- The largest of four gears fixed side by side on the output sleeve of a sliding-gear box; it gives a grinder's table its slowest speed.
- Distances run from the face that bears on the sleeve's collar.
- Sleeve: 42.02 mm in diameter. Its 12 mm key stands 3 mm proud, starts at 3 and has full flanks only from 9 on.
- The next fixed gear starts at 42 and must be held there.
- Mating pinion: 17 teeth, module 2.5, 13 mm wide, on a shaft 90 mm away; ratio 55:17. It covers 0 to 13 in mesh and slides out toward the next gear.
- A second pinion, 65 mm across, then turns at 14 to 27 and must not touch.
- A tooth gap lies opposite the key, as in the other three gears.
- Torque 70 N m, 140 at starting; 75 rpm in this speed; splashed with oil.
- 60 a year.

A 55-tooth gear has to take 140 N m at starting, let a pinion slide into it, and keep its neighbour in place. It is turned and hobbed from 42CrMo4 and nitrided, since tooth ends that are pushed into mesh need a hard skin.

The teeth are 13 mm wide. That leaves 1 mm to the second pinion, which would otherwise strike them: its tip radius and this gear's add up to 104 mm on a 90 mm centre distance. The tooth force is 140 / 0.06875 = 2,040 N, and the root stress about 2,040 / (13 x 2.5 x 0.42) = 150 MPa. Both tooth ends are chamfered at the tips to lead the pinion in.

The hub is 60 mm across and 42 mm long, so it also spaces the next gear. The key needs that length. Full flanks start at 9, so a gear without a hub would hold only 4 mm of key, at about 520 MPa. With the hub, 33 mm carry 6,220 N: 6,220 / (3 x 33) = 63 MPa.

The model, in CadQuery:

```python
"""First gear."""

from math import acos, cos, degrees, pi, radians, sin, tan
import cadquery as cq

LEAD_IN = 0.5
BACKLASH = 0.1
CHANGE_M = 2.5
CHANGE_GEARS = ((17, 55), (24, 48), (33, 39), (41, 31))
GEAR_W = 13
SHIFT_STEP = 28
FIXED_STEPS = (0, 1.5, 5.5, 5)
GEAR_ZS = [step * SHIFT_STEP for step in FIXED_STEPS]
STACK_L = max(GEAR_ZS) + 20
KEYS = {6: (6, 3.5, 2.8), 8: (7, 4, 3.3), 10: (8, 5, 3.3), 12: (8, 5, 3.3), 18: (11, 7, 4.4)}  # DIN 6885 by width: height, depth in shaft, in hub


def polar(r, angle):
    return cq.Vector(r * cos(radians(angle)), r * sin(radians(angle)), 0)


def turned(profile):
    """Revolves (r, z) about z."""
    return cq.Workplane("XZ").polyline(profile).close().revolve(360, (0, 0), (0, 1))


def keyed_bore(d, width, z0, z1):
    """A keyed bore about z, with a lead-in at both ends, as a solid to cut away."""
    r, depth = d / 2, d / 2 + KEYS[width][2]
    bore = turned([(0, z0), (r + LEAD_IN, z0), (r, z0 + LEAD_IN), (r, z1 - LEAD_IN), (r + LEAD_IN, z1), (0, z1)])
    keyway = cq.Workplane("XY", origin=(depth / 2, 0, z0)).rect(depth, width).extrude(z1 - z0)
    return bore.union(keyway)


def flank(module, teeth, backlash, reach=1, foot=1.25):
    """A 20 degree involute from foot to tip, as (radius, degrees from the middle of the tooth)."""
    pitch = module * teeth / 2
    base = pitch * cos(radians(20))
    low, high = max(base, pitch - foot * module), pitch + reach * module
    roll = lambda r: tan(acos(base / r)) - acos(base / r)
    half = pi / 2 / teeth - backlash / 4 / pitch + roll(pitch)
    return [(r, degrees(half - roll(r))) for r in (low, low + 0.4 * (high - low), high)]


def gear_outline(module, teeth):
    """A gear's outline with rounded roots and a tooth toward +x."""
    side, root = flank(module, teeth, BACKLASH * module, foot=0.88), module * (teeth / 2 - 1.25)
    edges, step = [], 360 / teeth
    land = step / 2 - degrees(0.12 * module / root)
    for k in range(teeth):
        mid = k * step
        rise, fall = [[polar(r, mid + way * a) for r, a in side] for way in (-1, 1)]
        edges += [
            cq.Edge.makeTangentArc(polar(root, mid - land), polar(1, mid - land + 90), rise[0]),
            cq.Edge.makeThreePointArc(*rise),
            cq.Edge.makeThreePointArc(rise[2], polar(side[2][0], mid), fall[2]),
            cq.Edge.makeThreePointArc(*fall[::-1]),
            cq.Edge.makeTangentArc(polar(root, mid + land), polar(1, mid + land - 90), fall[0]),
            cq.Edge.makeLine(polar(root, mid + land), polar(root, mid + step - land)),
        ]
    return cq.Wire.assembleEdges(edges)


def sliding_teeth(teeth):
    """A toothed disc whose tooth ends are chamfered, to slide into mesh."""
    tip = CHANGE_M * (teeth / 2 + 1)
    disc = cq.Workplane("XY").add(gear_outline(CHANGE_M, teeth)).toPending().extrude(GEAR_W)
    for face, way in ((0, 1), (GEAR_W, -1)):
        disc = disc.cut(turned([(tip - 4, face), (tip + 1, face), (tip + 1, face + 1.5 * way)]))
    return disc


speed = 0

length = min(z for z in (*GEAR_ZS, STACK_L) if z > GEAR_ZS[speed]) - GEAR_ZS[speed]
hub = cq.Workplane("XY").circle(60 / 2).extrude(length).faces(">Z").edges().chamfer(LEAD_IN)

result = (
    sliding_teeth(CHANGE_GEARS[speed][1])
    .union(hub)
    .cut(keyed_bore(42, 12, 0, length))
)
```
